The vertical ball screw of a cutting head needs its lower end guided sideways, while it stays free to grow lengthwise. The same piece must stop the slide if it overruns.

Datum is the screw's axis and the upper face of its lower bearing. The bearing is a 6000, 26 outside and 8 high; leave it 1 mm of float upward. A circlip sits right under it. The mounting face lies 25 behind the axis. It has two M5 threads at 23 to each side and two 4 mm dowels at 12, standing out 7, all 4 below the datum. A polyurethane ring, 34 outside and 17 inside, needs a seat 6 above the datum. The slide passes 21 in front of the axis, and ribs stand 50 to each side.

In an overrun the motor can press 2.2 kN down on the ring. That load must not reach the bearing. Yearly need: 200.

The overrun load has to go round the bearing, so a 5 mm lip covers the bearing's bore and carries the ring. The lip's hole is 23 mm and the bore 26 mm, so only 1.5 mm of lip overhangs; most of the 34 mm ring stands over solid metal. The bearing goes in from below and stays 1 mm under the lip.

I mill the block from 6061-T6, 60 x 43 x 20 mm. That leaves 3 mm to the slide, and 5 mm of wall in front of the bore. The bore is 15 mm deep, so the circlip also lies inside.

Two M5 screws pass from the front, with sunk heads. The dowels take the push: 2.2 kN on two pins of 4 mm is 88 MPa in shear. Their holes are 0.03 mm wide of the pins, so the block slips on without forcing the screw out of line.

CAD program (FreeCAD, mm):

```python
"""Floating block. It is fitted with its lip upward, but drawn the other way up: z = 0 is the ring's seat, 6 above the datum, and z runs down from there."""

import FreeCAD as App
import Part
from FreeCAD import Vector

Y, Z = Vector(0, 1, 0), Vector(0, 0, 1)
CLEAR = {3: 3.4, 4: 4.5, 5: 5.5, 6: 6.6, 8: 9, 10: 11}
COUNTERBORE = {4: 8, 5: 10, 6: 11, 8: 15}
SMALL_DOWEL = (4, 14)
LEAD_IN = 0.5


def grid(xs, ys, zs):
    """Every point with one of these x, y and z."""
    xs, ys, zs = [v if isinstance(v, (tuple, list)) else (v,) for v in (xs, ys, zs)]
    return [Vector(x, y, z) for x in xs for y in ys for z in zs]


def about(middle, reach):
    return (middle - reach, middle + reach)


RAILS = {30: (28, 26, 20.5, 80, 8, 14, 12, 45, 6, 60, 97.4, 70, 40, 10),
         25: (23, 22, 16.6, 60, 6, 11, 9, 40, 5.5, 48, 84, 58, 35, 8),
         15: (15, 15, 11, 60, 4, 7.5, 5.3, 28, 4.3, 34, 61.4, 39.4, 26, 5)}
BLOCK_H = {size: rail[7] for size, rail in RAILS.items()}
BEAM_AT = Vector(0, 730, 1025)
BEAM_W = 200
SADDLE_Y = (BEAM_AT.y - BEAM_W / 2 - BLOCK_H[25], 850)
BASE_FLOOR = SADDLE_Y[0] - 20
SCREW_Y = BASE_FLOOR - 25
BEARING_BLOCK, BEARING_SCREW_X, BEARING_DOWEL_X = (60, 43), 23, 12
BEARING_DOWEL_PLAY = 0.03  # the block is reamed apart from its mounting face, so it slips over the dowels
FLOATING_BEARING = (10, 26, 8)
FLOATING_H = 20
FLOATING_LIP = 5
RETAINER_BORE = 23


def block(xs, ys, zs):
    return Part.makeBox(*(max(v) - min(v) for v in (xs, ys, zs)), Vector(min(xs), min(ys), min(zs)))


def rounds(points, way, d, length):
    """Cylinders that start at the points and run along way."""
    return [Part.makeCylinder(d / 2, length, p, way) for p in points]


def turned(*steps):
    """Steps of (diameter, from, to) along the z axis."""
    return [Part.makeCylinder(d / 2, end - start, Vector(0, 0, start), Z) for d, start, end in steps]


def counterbore(points, way, d, through):
    return rounds(points, way, CLEAR[d], through) + rounds(points, way, COUNTERBORE[d], d + 0.5)


def small_dowel_holes(points, way, grip=0):
    return rounds(points, way, SMALL_DOWEL[0] - grip, SMALL_DOWEL[1] / 2 + 1)


def bearing_block(height):
    """The block about the screw's axis, with the holes for its two screws and two dowels in the mounting face."""
    back = BASE_FLOOR - SCREW_Y
    body = block(about(0, BEARING_BLOCK[0] / 2), (back - BEARING_BLOCK[1], back), (0, height))
    screws = counterbore(grid(about(0, BEARING_SCREW_X), back - BEARING_BLOCK[1], height / 2), Y, 5, BEARING_BLOCK[1])
    dowels = small_dowel_holes(grid(about(0, BEARING_DOWEL_X), back, height / 2), -Y, -BEARING_DOWEL_PLAY)
    return body.cut(screws + dowels)


def lead_in(d, z, size=LEAD_IN):
    """A chamfer at the upper mouth of a bore on the z axis."""
    return Part.makeCone(d / 2, d / 2 + size, size, Vector(0, 0, z - size), Z)


housing = bearing_block(FLOATING_H)
housing = housing.cut(turned((RETAINER_BORE, 0, FLOATING_LIP), (FLOATING_BEARING[1], FLOATING_LIP, FLOATING_H)))  # 6000, H7
housing = housing.cut(lead_in(FLOATING_BEARING[1], FLOATING_H))

result = housing.removeSplitter()
Part.show(result)
```
